- Joins the free end of a conveyor scale's load cell to the two side plates that carry conveyor and motor. Its mass loads the cell.
- Datum: centre of the cell spacer's top face; x along the belt toward the infeed, y across, z up.
- Spacer: 46 x 62, corner radius 7. Four M8 screws pass down into the cell, pitch 25 in x, 42 in y.
- Side plates: inner faces at y ±240, each with four M8 clearance holes at x ±10 and ±30, z 11.5.
- Two M8 overload studs at x 0, y ±88 need 3 mm all round; their nuts catch the part from below and above.
- Load: a 300 N carton, centred anywhere from x -89 to 231. The conveyor's corners, out to x 364, may sink less than 1.3 mm.
- Motor on the +y side: x -62 and less.
- Wiped with damp cloths; 200 a year.

Twist decides this part. A carton near the infeed puts 300 N x 0.231 m = 69 N m on the bar, and the conveyor's far corner magnifies the angle.

- **Section 80 x 25.** The two free lengths of 209 mm together give about 83 kN m/rad, so the bar twists 0.8 mrad and the corner sinks 0.3 mm. At half the thickness the twist is seven times as large, and the corner would sink 2.1 mm and touch its stop.
- **Aluminium 6061-T6 flat bar, anodised.** It weighs 2.5 kg and stands damp wiping.
- **Seat 1 mm deep for the spacer,** with 0.3 mm of play a side, so the bar finds its place before the screws are tightened. Seat and both ends are milled in one set-up, which keeps the side plates square to the cell.
- **14 mm holes for the studs** leave the 3 mm all round.
- **End threads M8, 18 deep,** more than twice the diameter, as aluminium threads need length.

The part in FreeCAD (millimetres):

```python
"""Load plate. A thick bar across the cell's free end, which a carton at either end of the belt hardly twists.

Its underside lies on z = 0, so the brief's datum, the spacer's top face, is at z = 1 here.
"""

import FreeCAD as App
import Part
from FreeCAD import Vector

BOTH = (-1, 1)
PITCH = {3: 0.5, 4: 0.7, 5: 0.8, 6: 1, 8: 1.25, 16: 2}
CLEAR = {3: 3.4, 4: 4.5, 5: 5.5, 6: 6.6, 8: 9, 16: 17}
SIDE_T = 16
SIDE_Y0 = 234
SIDE_Y1 = SIDE_Y0 + SIDE_T
CELL_W = 62
CELL_BOLTS = (25, 42)
SPACER_L = 46
SPACER_R = 7
SPACER_SUNK = 1
SPACER_PLAY = 0.6
LOAD_L = 80
LOAD_T = 25
STOP_Y = 88
STOP_HOLE = 14
CHEEK_T = 10
CHEEK_SCREW_XS = (-30, -10, 10, 30)
CHEEK_Y0 = SIDE_Y1 - CHEEK_T


def grid(pitches, at=(0, 0)):
    """The four corners of a hole pattern."""
    return [(at[0] + a * pitches[0] / 2, at[1] + b * pitches[1] / 2) for a in BOTH for b in BOTH]


def drill(body, points, way, d, depth):
    """Holes that go in along way from each point."""
    return body.cut([Part.makeCylinder(d / 2, depth, p, way) for p in points])


def tap(body, points, way, d, depth):
    """Blind threads; the core hole goes three pitches further."""
    body = drill(body, points, way, d, depth)
    return drill(body, points, way, round(d - PITCH[d], 1), depth + 3 * PITCH[d])


def spacer_seat(x, z):
    """The flat recess that takes a spacer."""
    length = SPACER_L + SPACER_PLAY
    width = CELL_W + SPACER_PLAY
    seat = Part.makeBox(length, width, SPACER_SUNK, Vector(x - length / 2, -width / 2, z))
    upright = [e for e in seat.Edges if e.BoundBox.ZLength > SPACER_SUNK / 2]
    return seat.makeFillet(SPACER_R, upright)


UP = Vector(0, 0, 1)

plate = Part.makeBox(LOAD_L, 2 * CHEEK_Y0, LOAD_T, Vector(-LOAD_L / 2, -CHEEK_Y0, 0))
plate = plate.cut(spacer_seat(0, 0))
plate = drill(plate, [Vector(x, y, -1) for x, y in grid(CELL_BOLTS)], UP, CLEAR[8], LOAD_T + 2)
# 3 clear of the stop studs all round
plate = drill(plate, [Vector(0, s * STOP_Y, -1) for s in BOTH], UP, STOP_HOLE, LOAD_T + 2)
for s in BOTH:
    screws = [Vector(x, s * CHEEK_Y0, LOAD_T / 2) for x in CHEEK_SCREW_XS]
    plate = tap(plate, screws, Vector(0, -s, 0), 8, 18)

result = plate.removeSplitter()
Part.show(result)
```
